- Gear case that turns a palletizing robot's gripper; it must hold grease and carry 350 N hanging below it.
- Datum: gripper shaft axis and the case's lower face.
- Inside: a gear 93 mm across on the shaft, its rim from 20 mm up, and the shaft's end at 43 mm. A 48 mm pinion sits at x -67.5.
- Below: a bearing housing with a 70 mm spigot, 2.5 mm high, and four M6 threads on a 96 mm circle at 45°. Its upper bearing, 52 mm outside, stands 3 mm above the datum face and must be held down by the outer ring only.
- Above: a lid, 213 x 123 mm, with M5 screws at (±98, ±53) and 4 mm dowels at (80, 56) and (-80, -56). It carries the pinion's gearbox.
- Sheet covers: M4 screws in both end faces, y ±18, 26 mm up.
- Peak torque 50 N m at the shaft. 20 a year.

Shaft and pinion are located from opposite sides of this case, so its bore and its lid dowels set how the gears mesh. Milling from one block of 6061-T6 keeps those features true, and a solid block has no seams to leak grease.

Outside it is 214 x 124 x 46 mm. The height leaves 3 mm above the shaft's end. The pocket, 190 x 100 mm, clears both gears by 3.5 mm. Its 24 mm corner radii leave thick corners for the M5 lid threads, and the long walls, 12 mm thick, take the dowels. The end walls are 12 mm thick too, and the covers' four M4 holes are blind, 10 mm deep: at 12 mm they would break into the pocket, and grease could creep out along the threads. The screws reach 8.5 mm in, and the drill's point still leaves 1 mm of wall.

The floor is 12 mm thick. From below, a 70 mm recess, 3.1 mm deep, centres the housing's spigot. The recess's bottom presses on the bearing's outer ring through a shim ring, and a 45 mm hole keeps it off the inner one. A recess of 3 mm would only touch, since the bearing stands up just 3 mm; each of the housing's two bearings may be 0.12 mm narrow, which would leave the outer rings up to 0.24 mm loose. At 3.1 mm the gap is 0.1 to 0.34 mm, and there is always room for the shim. It is 52 mm outside and 45 mm inside, is laid on the outer ring at assembly and is chosen 0.02 to 0.05 mm thicker than the gap measured there. Four M6 screws go down through the floor; their heads end 2 mm under the gear's rim. The case is powder-coated with its fits masked.

The model, in CadQuery:

```python
"""Wrist case."""

from math import cos, radians, sin
import cadquery as cq

CLEAR = {4: 4.5, 5: 5.5, 6: 6.6, 8: 9, 10: 11, 12: 13.5}
PRESS = 0.02
bearing_shoulder = 45  # 6205


def ring(d, count, start=0):
    """Spots on a bolt circle."""
    return [(d / 2 * cos(a), d / 2 * sin(a)) for a in (radians(start + 360 * k / count) for k in range(count))]


def grid(xs, ys):
    return [(x, y) for x in xs for y in ys]


def pair(half, middle=0):
    return (middle - half, middle + half)


pilot_h = 3
shim_gap = 0.1  # over the upper bearing, so that a fitted shim clamps the outer rings
case_l, case_w, case_h, case_z, case_floor = 214, 124, 46, 1434, 12
pocket_l, pocket_w, pocket_r = 190, 100, 24
lid_spots, lid_dowel_spots = grid(pair(98), pair(53)), [(80, 56), (-80, -56)]
spigot_d = 70
neck_spots = ring(96, 4, 45)
wrist_screw_y = 18
wrist_screw_z = 1460

pocket = (
    cq.Workplane("XY", origin=(0, 0, case_floor))
    .box(pocket_l, pocket_w, case_h, centered=(True, True, False))
    .edges("|Z")
    .fillet(pocket_r)
)

case = (
    cq.Workplane("XY")
    .box(case_l, case_w, case_h, centered=(True, True, False))
    .edges("|Z")
    .fillet(4)
    .cut(pocket)
    .faces("<Z")
    .workplane(origin=(0, 0, 0))
    .cboreHole(bearing_shoulder, spigot_d, pilot_h + shim_gap)
    .faces("<Z")
    .workplane(origin=(0, 0, 0))
    .pushPoints(neck_spots)
    .hole(CLEAR[6])
    .faces(">Z")
    .workplane(origin=(0, 0, case_h))
    .pushPoints(lid_spots)
    .hole(5, 16)
    .faces(">Z")
    .workplane(origin=(0, 0, case_h))
    .pushPoints(lid_dowel_spots)
    .hole(4 - PRESS, 10)
)

for x, depth in ((-case_l / 2, 10), (case_l / 2, -10)):
    screw_holes = (
        cq.Workplane("YZ", origin=(x, 0, 0))
        .pushPoints(grid(pair(wrist_screw_y), [wrist_screw_z - case_z]))
        .circle(4 / 2)
        .extrude(depth)  # blind, to keep the grease in
    )
    case = case.cut(screw_holes)

result = case
```
